The elbow of an industrial robot arm has a sloping opening at its rear, through which a motor and its cables are fitted. This part closes it. 300 a year.

Datum: the housing's joint face, x across, y up the slope, in mm.

- The housing's rim is an ellipse 156 wide and 180 high, centred at (0, 126), joined to a rectangle from x = -70 to 57 that runs down to y = 1.
- Seven M5 threads at (-62, 38), (49, 38), (±70, 116), (±42, 192) and (-6, 9).
- A rubber gasket, 1 mm thick when squeezed, covers a band about 15 wide inside the rim.
- The motor's square end, 60 wide, stands 12 out of the joint face at y = 93.
- Cables that move need about 24 of free depth over the middle.
- IP54; knocks in a workshop; no screw heads standing proud.

The motor's corner and the cable loop rule out a flat lid, so the cover is a dome 31 mm high. At 300 a year a sand casting in A356 with one core gives that shape from a cheap pattern.

- The roof is 4.5 mm thick, which leaves 26.5 mm inside at the middle.
- The rim is about 17 mm wide, so the whole gasket band is backed by metal. It is cast with 3 mm of stock and faced flat.
- Each M5 screw sits in an open notch 11.4 mm wide that runs out through the dome's side. The head stays inside the outline.
- The notch floors are cast, so a 10 mm spot face, 1 mm deep, gives each head a true seat. That leaves 4 mm of metal under the head.

The cover is tumbled and painted.

The part in CadQuery (millimetres):

```python
"""Elbow cover. x and y are those of the housing's joint face; z = 0 is the cover's own machined face, which lies on the gasket, 1 mm out from the joint face."""

import math
import cadquery as cq

ELBOW_UP = 175
STOCK = 3  # on the machined faces of castings
CLEAR = 5.5  # for M5
HEAD = 10  # counterbore for the head of an M5, ISO 4762

ELBOW_FRONT = -70
ELBOW_BACK = 57
BARREL_R = 78
SEAM_SLOPE = 30
SEAM_Z = 66  # origin of the housing's joint face, in the housing's own axes; the cover is drawn flat, on XY
SEAM_CENTRE = (ELBOW_UP - SEAM_Z) / math.cos(math.radians(SEAM_SLOPE))
SEAM_SCREWS = [(-62, 38), (49, 38), (-70, 116), (70, 116), (-42, 192), (42, 192), (-6, 9)]


def seam_outline(inset):
    """The rim of the rear cover, or a line that far inside it."""
    half, up = BARREL_R - inset, BARREL_R / math.cos(math.radians(SEAM_SLOPE)) - inset
    rim = (
        cq.Sketch()
        .push([((ELBOW_FRONT + ELBOW_BACK) / 2, (SEAM_CENTRE + inset + 1) / 2)])
        .rect(ELBOW_BACK - ELBOW_FRONT - 2 * inset, SEAM_CENTRE - inset - 1)
        .reset()
        .vertices()
        .fillet(max(12 - inset, 3))
        .reset()
        .push([(0, SEAM_CENTRE)])
        .ellipse(half, up)
        .reset()
        .clean()
    )
    return rim.faces().val().outerWire()


ELBOW_DOME = ((-STOCK, 1), (5, 0.99), (13, 0.925), (21, 0.795), (27, 0.61), (31, 0.36))  # height, share of the rim's size
NOTCH_FLOOR = 5
DOME_CENTRE = cq.Vector(0, SEAM_CENTRE - 24, 0)


def dome(rows, inset):
    rim = seam_outline(inset).translate(DOME_CENTRE * -1)
    sections = [rim.scale(share).translate(DOME_CENTRE + cq.Vector(0, 0, z)) for z, share in rows]
    return cq.Workplane(obj=cq.Solid.makeLoft(sections))


def notch(at, height):
    """The open pocket of a screw's head; it runs out along the plane's x."""
    floor = cq.Sketch().rect(30, 11.4).vertices().fillet(5.6).reset()
    mouth = cq.Sketch().rect(30 + height / 8, 11.4 + height / 8).vertices().fillet(5.6 + height / 16).reset()
    return (
        cq.Workplane(at)
        .center(9.4, 0)
        .placeSketch(floor, mouth.moved(cq.Location(cq.Vector(0, 0, height))))
        .loft()
    )


def elbow_cover_skin():
    skin = dome(ELBOW_DOME, 0)
    for x, y in SEAM_SCREWS:
        out = cq.Vector(x, 0, 0) if 30 < y < 150 else cq.Vector(x, y, 0) - DOME_CENTRE
        skin = skin.cut(notch(cq.Plane(origin=(x, y, NOTCH_FLOOR), xDir=out, normal=(0, 0, 1)), 24))
    return skin


def elbow_cover_room():
    return dome([(z - 4.5, share) for z, share in ELBOW_DOME], 17)


joint_face = cq.Workplane("XY", origin=(0, 108, 0)).rect(190, 250).extrude(-(STOCK + 1))

cover = elbow_cover_skin().cut(elbow_cover_room()).cut(joint_face)

# spot-faced in the floors of the notches
result = (
    cover.copyWorkplane(cq.Workplane("XY", origin=(0, 0, NOTCH_FLOOR)))
    .pushPoints(SEAM_SCREWS)
    .cboreHole(CLEAR, HEAD, 1)
)
```
